Lift for a battery-powered toy quadcopter comes from propellers like this one, which turns anticlockwise seen from above and must give 0.55 N at 5,500 rpm for no more than 5.6 mN m, as flight time is short; it will also hit furniture. It fits a 1.96 mm shaft that has, measured down from its tip, a 1.3 mm cross hole at 1.5 mm and a flat, square to that hole and 0.7 mm from the axis, over the top 2.8 mm; a bearing face lies 6.5 mm down and needs 0.15 mm of float. The next rotor, of equal size, is 160 mm away, fixed parts between 7 and 75 mm from the axis stay at least 4.5 mm below the shaft's tip, a customer must be able to change the propeller with a screwdriver, and the mould may have one side core; 200,000 a year.

For a given lift, power falls as the disc grows, so I go to 135 mm, which leaves 25 mm to the next disc. Two blades in polypropylene bend when they hit something. They are about 21 mm wide at a radius of 20 mm and narrow to about 9 mm at the tip. Their angle falls from 24 degrees at 22 mm to 15 degrees at 53 mm, because the outer blade moves faster. The edges are about 0.7 mm thick over most of their length.

The hub is 7.2 mm across and starts 0.15 mm above the bearing face. Its 2 mm bore has a flat of its own, 0.74 mm from the axis, so the propeller drops home only when the cross holes line up. A 1.2 x 6 mm screw then passes through the shaft and cuts its thread in the far side of the hub. That stepped hole takes the one side core. A recess from above keeps the tall hub from being a thick lump.

The part in build123d (millimetres):

```python
"""Propeller A. The z axis is the rotor's axis and runs up from the ground on which the toy stands; the shaft's tip is at z = 59."""

import functools
import math
from build123d import *

TOWER_TOP = 52
BUSH_BORE = 2
BUSH_FLANGE_T = 0.5
END_FLOAT = 0.3
SHAFT_TOP = 59
PIN_Z = 57.5
FLAT_Y = 0.7
FLAT_Z = 56.2
HUB_FOOT = TOWER_TOP + BUSH_FLANGE_T + END_FLOAT / 2
PROP_R, HUB_R, HUB_TOP = 67.5, 3.6, 70
BLADE = [(0, 6.6, 68.9, -19, 54.6, 1.5, 1.2), (10, 6.5, 68.7, -17.8, 56.4, 1.5, 1.05), (22, 6.3, 68.4, -15.2, 58.8, 1.4, 0.9), (37, 6, 68.1, -11.8, 61.6, 1.1, 0.85), (53, 5.6, 67.8, -8.2, 64.1, 0.8, 0.8), (69, 5.2, 67.5, -4.6, 66, 0.5, 0.8)]
BLADE_PLAN = [(0.3, -4.8, 0), (3.4, -5.6, 6), (20.5, -15.2, 6), (PROP_R, -4.5, 4.6), (PROP_R, 4.8, 3.6), (4, 6.2, 6), (0.3, 4.8, 0)]
PIN_SEAT = 2.6


def tan(degrees):
    return math.tan(math.radians(degrees))


def outline(corners, z, inset=0):
    """The face at height z within corners (x, y, radius), which run anticlockwise, moved in by inset."""
    points, bends = [Vector(x, y, z) for x, y, _ in corners], []
    for k, point in enumerate(points):
        come, go = (point - points[k - 1]).normalized(), (points[(k + 1) % len(points)] - point).normalized()
        turn = math.atan2(come.cross(go).Z, come.dot(go))
        inward, side = Vector(0, 0, 1).cross(come + go).normalized(), math.copysign(1, turn)
        point += inward * (inset / math.cos(turn / 2))
        r = corners[k][2] and max(corners[k][2] - side * inset, 0.2)
        reach = r * math.tan(abs(turn) / 2)
        bends.append((point - come * reach, point + inward * (side * r * (1 / math.cos(turn / 2) - 1)), point + go * reach, r))
    edges = []
    for k, (start, middle, end, r) in enumerate(bends):
        edges += [Edge.make_three_point_arc(start, middle, end)] if r else []
        edges.append(Edge.make_line(end, bends[(k + 1) % len(bends)][0]))
    return Face(Wire(edges))


def prism(corners, z0, z1, draft=0, inset=0):
    """The outline, moved in by inset, drawn from z0 up or down to z1; it narrows on the way by the draft angle."""
    with BuildPart() as solid:
        if draft:
            loft([outline(corners, z0, inset), outline(corners, z1, inset + abs(z1 - z0) * tan(draft))], ruled=True)
        else:
            extrude(outline(corners, z0, inset), amount=z1 - z0, dir=(0, 0, 1))
    return solid.part


def turned(*profile, arc=360):
    """The profile (r, z) revolved about z."""
    with BuildPart() as solid:
        with BuildSketch(Plane.XZ.rotated((0, 0, -arc / 2 if arc < 360 else 0))):
            with BuildLine():
                Polyline(*profile, close=True)
            make_face()
        revolve(axis=Axis.Z, revolution_arc=arc)
    return solid.part


def post(r, z0, z1, draft=0.6):
    """A round post or core pin from its root at z0 to its tip of radius r at z1."""
    return turned((0, z0), (r + abs(z1 - z0) * tan(draft), z0), (r, z1), (0, z1))


def bar(points, width, plane=Plane.XZ):
    """A side view, given as points on the plane, drawn to both sides of it."""
    with BuildPart() as solid:
        with BuildSketch(plane):
            with BuildLine():
                Polyline(*points, close=True)
            make_face()
        extrude(amount=width / 2, both=True)
    return solid.part


def camber_line(section, side=0, shares=(0, 0.12, 0.3, 0.5, 0.75, 1)):
    """Points along a blade section from its leading edge: the top face (1), the underside (-1) or midway."""
    r, y0, z0, y1, z1, camber, thick = section
    return [Vector(r, y0 + (y1 - y0) * u, z0 + (z1 - z0) * u + camber * 4 * u * (1 - u) + side * (0.36 + (thick / 2 - 0.36) * 6.75 * u * (1 - u) ** 2)) for u in shares]


@functools.cache
def blade():
    sections = []
    for section in BLADE:
        upper, lower = camber_line(section, 1), camber_line(section, -1)
        faces = [Edge.make_spline(line, parameters=[0, 0.12, 0.3, 0.5, 0.75, 1]) for line in (upper, lower)]
        sections.append(Face(Wire([faces[0], Edge.make_line(upper[-1], lower[-1]), faces[1], Edge.make_line(lower[0], upper[0])])))
    with BuildPart() as body:
        loft(sections)
        add(prism(BLADE_PLAN, HUB_FOOT, HUB_TOP + 2), mode=Mode.INTERSECT)
    return body.part


def pin_hole(reach=6):
    """The stepped hole of the cross screw, along y."""
    with BuildPart() as hole:
        with Locations(Location((0, 0, PIN_Z), (-90, 0, 0))):
            add(turned((0, reach), (1.3 + (reach - PIN_SEAT) * tan(1), reach), (1.3, PIN_SEAT), (0.67, PIN_SEAT), (0.65, 0), (0.5, 0), (0.46, -HUB_R - 0.3), (0, -HUB_R - 0.3)))
    return hole.part


@functools.cache
def make_propeller_a():
    bore = BUSH_BORE / 2
    with BuildPart() as propeller:
        add(turned((0, HUB_FOOT), (HUB_R - 0.8, HUB_FOOT), (HUB_R - 0.15, HUB_FOOT + 0.6), (HUB_R, 65), (HUB_R - 0.06, HUB_TOP - 0.7), (HUB_R - 0.7, HUB_TOP), (0, HUB_TOP)))
        with PolarLocations(0, 2):
            add(blade())
        add(post(2, HUB_TOP + 2, SHAFT_TOP + 1.3, 1.5), mode=Mode.SUBTRACT)
        add(turned((0, HUB_FOOT), (bore + 0.3, HUB_FOOT), (bore + 0.02, HUB_FOOT + 0.3), (bore, SHAFT_TOP + 0.1), (0, SHAFT_TOP + 0.1)), mode=Mode.SUBTRACT)
        add(bar([(bore + 0.2, FLAT_Z + 0.1), (FLAT_Y + 0.04, FLAT_Z + 0.5), (FLAT_Y + 0.04, SHAFT_TOP + 0.3), (bore + 0.2, SHAFT_TOP + 0.3)], 2, Plane.YZ))  # meets the shaft's flat
        add(pin_hole(), mode=Mode.SUBTRACT)
    return propeller.part


result = make_propeller_a()
```
